A harness of cables and hoses, 30 mm thick, drops through a port in a frame's table top to the rack below. It must be held just under the top, so that a tug below doesn't reach the instruments above.

Origin: the port's axis at the top's underside; x right, y to the rear.
- Two M8 threads in the underside at x = ±24, y = 59.8 mm, reached from below
- The harness hangs on the port's axis in a bought loop clamp, 15 mm wide. The clamp needs an upright face 17.8 mm behind the axis and an M6 thread 24 mm to the right, 28 mm down
- Hand pull on the harness: 100 N downward
- The top's upper plate is insulated by rubber from the lower one, which is painted and earthed by the frame; an M4 stud here takes the lead that earths the upper plate
- A rail's face stands 41.6 mm to the left
- One per frame, 40 a year
- Clean room, 18 to 25 °C

The clamp wants an upright face and the top offers a level one, so the part is an angle with two 56 mm legs. The upright leg hangs 17.8 mm behind the port's axis, and the harness drops straight. The foot runs to the rear, which leaves the two M8 screws open to a key from below.

A pull of 100 N acts 59.8 mm from those screws. Across their holes 58 mm of width remains, so the stress is 100 x 59.8 / (58 x 3.04²/6) = 67 MPa. In 1.5 mm sheet it would be about 275 MPa, and the foot would stay bent. Hence 3.04 mm steel, 76 mm wide, which clears the rail by 3.6 mm.

The leg has an 8.7 mm hole for a pressed-in M6 nut, and a 4 mm hole for the earth stud at the other side, away from the clamp's screw. Both are drilled, as press fits need true holes. The bracket is zinc plated, not painted, so that it conducts. The top's underside is painted, so the paint must be taken off under the foot before the bracket is screwed on.

The model, in CadQuery:

```python
"""Cable bracket. Its foot under the top on z = 0; the leg hangs on y = 0, which is 17.8 behind the port's axis, and takes the harness's clip."""

import cadquery as cq

GRIP_W, GRIP_FOOT, GRIP_H, GRIP_T, GRIP_SCREW, GRIP_PITCH, GRIP_STUD = 76, 56, 56, 3.04, 42, 48, (-28, -44)  # the cable bracket
CLIP_SCREW = 24
CLIP_DROP = 28
EARTH_HOLE = 4
CLEARANCE = {3: 3.4, 4: 4.5, 5: 5.5, 6: 6.6, 8: 9, 10: 11}  # ISO 273, medium
CLINCH = {3: (4.2, 6.3, 1.5), 4: (5.4, 7.9, 2), 6: (8.7, 11, 4)}  # self-clinching nuts: hole, body, height
SIDES = (-1, 1)


def bent_angle(a, b, t, r, width):
    """Sheet bent to an L: its heel at the origin, legs a along y and b down z."""
    return (
        cq.Workplane("YZ")
        .polyline([(0, -b), (0, 0), (a, 0), (a, -t), (t, -t), (t, -b)])
        .close()
        .extrude(width / 2, both=True)
        .edges(cq.selectors.NearestToPointSelector((0, 0, 0)))
        .fillet(r + t)
        .edges(cq.selectors.NearestToPointSelector((0, t, -t)))
        .fillet(r)
    )


bracket = (
    bent_angle(GRIP_FOOT, GRIP_H, GRIP_T, GRIP_T, GRIP_W)
    .copyWorkplane(cq.Workplane("XY"))
    .pushPoints([(s * GRIP_PITCH / 2, GRIP_SCREW) for s in SIDES])
    .hole(CLEARANCE[8], GRIP_T)
    .copyWorkplane(cq.Workplane("XZ"))
    .pushPoints([(CLIP_SCREW, -CLIP_DROP)])
    .hole(CLINCH[6][0], GRIP_T)
    .pushPoints([GRIP_STUD])
    .hole(EARTH_HOLE, GRIP_T)
)

result = bracket
```
